A tracked indoor robot drives each track by a sprocket beside its hull. This part carries the sprocket, so that the gear motor inside the hull feels no side load. All positions lie on the axle, from the sprocket's middle plane, outward positive.

- Hull wall: from -26.5 to -24, with a 21.2 mm hole and four 4.5 mm holes on a 32 mm circle.
- Gear motor: 42 mm diameter, face at -32.5, boss 25 mm by 2.5 high, four M4 holes on the same circle.
- Sprocket: two 17 × 30 × 7 bearings, outer faces at ±16; it must not drift along the axle.
- A 12.8 mm drive shank turns inside this part from -26 outward. Its plate begins at +19, and its M4 set screw at -20.5 needs a key from the side.
- Load: 500 N radially at 0.
- Indoor use; 2,000 a year.

The part must be an axle and a tube at once, so it is turned from free-cutting steel bar and blackened.

A 6 mm flange fills the space between hull wall and gearbox. The motor's four screws clamp wall, flange and gearbox together, and a 25.02 mm recess centres the boss. The 21 mm neck passes through the wall and ends in the bearing shoulder at -16.

The journal is 16.98 mm, so the bearings slide on. A circlip groove begins at 16.1 and leaves 0.1 to 0.2 mm of play. The 13.5 mm bore clears the turning shank by 0.35 mm all round, and the end stops at 18.6, short of the drive plate.

The weakest section is the journal at its shoulder. There 500 N × 16 mm = 8 N m acts on a section modulus of about 290 mm³, which gives 28 MPa, a low stress for this steel. A 4.5 mm cross hole at -20.5 lets the key reach the set screw in the open space between hull and sprocket.

The model, in FreeCAD:

```python
"""Drive stub."""

import math

import FreeCAD as App
import Part
from FreeCAD import Vector

RIGHT = Vector(1, 0, 0)
UP = Vector(0, 0, 1)
CLEAR = {3: 3.4, 4: 4.5, 5: 5.5, 6: 6.6}  # clearance holes, ISO 273
LEAD_IN = 0.5
EASY = 0.02
END_PLAY = 0.2
TRACK_X = 184
HUB_HALF = 16
SPROCKET_BEARING = (17, 30, 7)
DRIVE_STUB_GROOVE = 16.2
GROOVE_W = 1.1
CAP_AT = 19
MOTOR_D = 42
MOTOR_BOSS = 25
MOTOR_PCD = 32
STUB_FLANGE = 6
STUB_BORE = 13.5
STUB_NECK = 21
SET_SCREW = (4, 3)
SET_SCREW_AT = -20.5
HULL_T = 2.5
HULL_HALF = 160


def turned(*points):
    """The solid of revolution about z of an outline in (radius, z)."""
    outline = [Vector(r, 0, z) for r, z in points]
    face = Part.Face(Part.makePolygon(outline + outline[:1]))
    return face.revolve(Vector(0, 0, 0), UP, 360)


def holes(d, places, way=UP, deep=20):
    """Round cutters along way, centred on each place."""
    return [Part.makeCylinder(d / 2, deep, Vector(*place) - way * (deep / 2), way) for place in places]


STUB_BACK = HULL_HALF - HULL_T - STUB_FLANGE - TRACK_X  # the gearbox's face
CLIP_AT = HUB_HALF + END_PLAY / 2


def journal(d, groove, end):
    """A stub's outline from its bearing shoulder out to its end, with a DIN 471 groove."""
    r = (d - EASY) / 2
    return [(r, -HUB_HALF), (r, CLIP_AT), (groove / 2, CLIP_AT), (groove / 2, CLIP_AT + GROOVE_W), (r, CLIP_AT + GROOVE_W), (r, end - LEAD_IN), (r - LEAD_IN, end)]


DRIVE_STUB = [(MOTOR_D / 2 - LEAD_IN, STUB_BACK), (MOTOR_D / 2, STUB_BACK + LEAD_IN), (MOTOR_D / 2, STUB_BACK + STUB_FLANGE), (STUB_NECK / 2, STUB_BACK + STUB_FLANGE),
              (STUB_NECK / 2, -HUB_HALF - LEAD_IN), (STUB_NECK / 2 - LEAD_IN, -HUB_HALF), *journal(SPROCKET_BEARING[0], DRIVE_STUB_GROOVE, CAP_AT - 0.4)]
GEARBOX_PILOT = (MOTOR_BOSS + EASY) / 2
DRIVE_STUB_BORE = [(STUB_BORE / 2, CAP_AT - 0.4), (STUB_BORE / 2, STUB_BACK + 2.7), (GEARBOX_PILOT, STUB_BACK + 2.7), (GEARBOX_PILOT, STUB_BACK + 0.3), (GEARBOX_PILOT + 0.3, STUB_BACK)]

stub = turned(*DRIVE_STUB, *DRIVE_STUB_BORE)
angles = [math.radians(a) for a in (45, 135, 225, 315)]
motor_screws = [(MOTOR_PCD / 2 * math.cos(a), MOTOR_PCD / 2 * math.sin(a), STUB_BACK) for a in angles]
stub = stub.cut(holes(CLEAR[4], motor_screws, UP, 2 * (STUB_FLANGE + 1)))
stub = stub.cut(holes(CLEAR[SET_SCREW[0]], [(STUB_NECK / 2, 0, SET_SCREW_AT)], RIGHT, 12))  # the key reaches the drive shank's set screw here

result = stub
Part.show(result)
```
